This key switches off a car's automatic lighting. It sits in a row of keys in an overhead panel and carries an amber tell-tale. 150,000 a year.

Datum: key centre line x 0; y forward; z up into the roof, from the panel's lowest point.

- Bezel opening: y −60.8 to −41.2 at z 10, narrowing 0.6° a side toward the cabin. Neighbouring keys' cells begin at x ±13.5. Seams 0.4 mm.
- The visible face continues the panel's 400 mm radius, z = y²/800.
- The bezel's edges stop the key's return at z 9. Carrier ribs at y −61.2 and −40.8 end at z 11.5. Travel 1.5 mm.
- Guide hole centred on y −52: 11.4 x 7.0 mm at z 23, widening 0.6° a side toward the cabin, where its mouth is at z 11.5.
- A return dome on that axis must be held at z 27.6; its LED lights the key's middle.
- Amber light arrives at y −44.6 and must show as a short line.
- A 50 N press, even at one edge, does no harm.

The key must slide without tilting, stop on its edges and guide two separate lights. It is moulded in PC, which is tough, and painted on its face; the guide surfaces stay bare.

A hollow cap with 1.3 mm sides and a 2 mm face avoids a thick lump. The tubular stem measures 11 x 6.6 mm at its end, z 27.6, and tapers with the guide, so about 0.15 mm of play a side remains. Its 1.1 mm walls press the dome, and its bore carries the LED's light to the cap. That light shows only if the PC over the bore is translucent and the paint there lets it through.

Two tabs, 16 mm wide and 1 mm thick, reach behind the bezel. They stop the return at z 9 and meet the ribs after 1.5 mm. With all 50 N on one tab, 0.8 mm out, the stress is 50 x 0.8 / 2.67 = 15 MPa.

The tell-tale is a slit of 6.5 x 1.1 mm through the cap at y −44.6. It lies between stem and skirt. In a key of milky PC alone, the stem's wall would not part amber light from backlight: PC that passes light through the 2.3 mm cap over the bore also passes it through a bare wall of 1.1 to 1.6 mm. So the key is a two-shot moulding: opaque black PC, with milky PC only in a window of 8 x 3.6 mm in the cap over the bore and as a flush filling of the slit, which stays unpainted. The black stem parts the two lights over its whole length, and the guide surfaces stay bare. The filling spreads the amber light into a line; an open slit in black PC would show it only to an eye in the beam.

Window and filling each have their own gate, at the back, because a runner between them would carry light across. Milky and black PC fuse: even if the filling took all 50 N, its rim of 14.3 x 2 mm would see 50 / 28.6 = 1.7 MPa. So the model is one solid, and lines on its faces mark where the two meet. A black bore reflects less light than a milky one, so the board's designer is asked for a separate resistor for this LED, to match its brightness to the neighbouring keys'.

The part in CadQuery (millimetres):

```python
"""Indicator key."""

from math import hypot, pi, radians, sin, tan
import cadquery as cq

THIN = 1.6
SKIRT = 1.3
CAP = 2
FINE = 0.6  # degrees a side: draft of the cap, the stem and its bore
GAP = 0.4
FACE_R = 400
DISH_DEPTH = 4.5
DISH_START, DISH_DEEPEST = -50, 85
REAR, FRONT = -60.6, -41.4
COLLAR_Z = 9
DOME_Z = 27.6
KEY_PITCH, SLIT_L, SLIT_W, LIGHT_Y = 27, 6.5, 1.1, -44.6
WINDOW_L, WINDOW_W = 8, 3.6  # just inside the bore's floor
TAB = 1
TAB_HALF = 8
STEM_L = 11
STEM_W = 6.6
STEM_WALL = 1.1
KEY_DOME = (0, -52)


def dish_depth(y):
    return DISH_DEPTH * sin(pi / 2 * max((y - DISH_START) / (DISH_DEEPEST - DISH_START), 0)) ** 2


def face_z(y, up=0):
    """Height of the face, or of the layer `up` behind it."""
    return y * y / (2 * FACE_R) + up * hypot(1, y / FACE_R) + dish_depth(y)


def skin(up=0):
    """All that lies more than `up` behind the face."""
    top = 100
    return (
        cq.Workplane("YZ")
        .spline([(y, face_z(y, up)) for y in range(-80, 1, 10)])
        .lineTo(0, top)
        .lineTo(-80, top)
        .close()
        .extrude(KEY_PITCH, both=True)
    )


def taper(spot, length, width, z0, z1):
    """A rectangle, extruded from z0 to z1; it narrows by the draft."""
    return cq.Workplane("XY", origin=(*spot, z0)).rect(length, width).extrude(z1 - z0, taper=FINE)


# A hollow cap with a tubular stem
middle = (0, (REAR + FRONT) / 2)
length, width = KEY_PITCH - GAP, FRONT - REAR - GAP
top = COLLAR_Z + TAB

key = taper(middle, length, width, top, -1).intersect(skin())
key = key.faces("<Z").edges().fillet(0.4)
key = key.cut(taper(middle, length - 2 * SKIRT, width - 2 * SKIRT, top + 1, -2).intersect(skin(CAP)))

grow = 2 * DOME_Z * tan(radians(FINE))
stem = taper(KEY_DOME, STEM_L + grow, STEM_W + grow, 0, DOME_Z).intersect(skin(CAP / 2))
stem_bore = taper(
    KEY_DOME, STEM_L - 2 * STEM_WALL, STEM_W - 2 * STEM_WALL, DOME_Z + 1, face_z(KEY_DOME[1], CAP) + 0.3
)
key = key.union(stem).cut(stem_bore)

for y0, y1 in ((REAR - THIN, REAR + 1), (FRONT - 1, FRONT + THIN)):  # tabs behind the bezel
    key = key.union(
        cq.Workplane("XY", origin=(0, (y0 + y1) / 2, COLLAR_Z)).rect(2 * TAB_HALF, y1 - y0).extrude(TAB)
    )

# Two shots that fuse: black PC, then milky PC that fills the window over the bore and the slit
window = cq.Workplane("XY", origin=(*KEY_DOME, 0)).rect(WINDOW_L, WINDOW_W).extrude(COLLAR_Z)
slit = cq.Workplane("XY", origin=(0, LIGHT_Y, 0)).slot2D(SLIT_L, SLIT_W).extrude(COLLAR_Z)
black = key.cut(window).cut(slit)

# One solid; without cleaning, the joints stay as lines on its faces
result = black.union(key.intersect(window), clean=False).union(key.intersect(slit), clean=False)
```
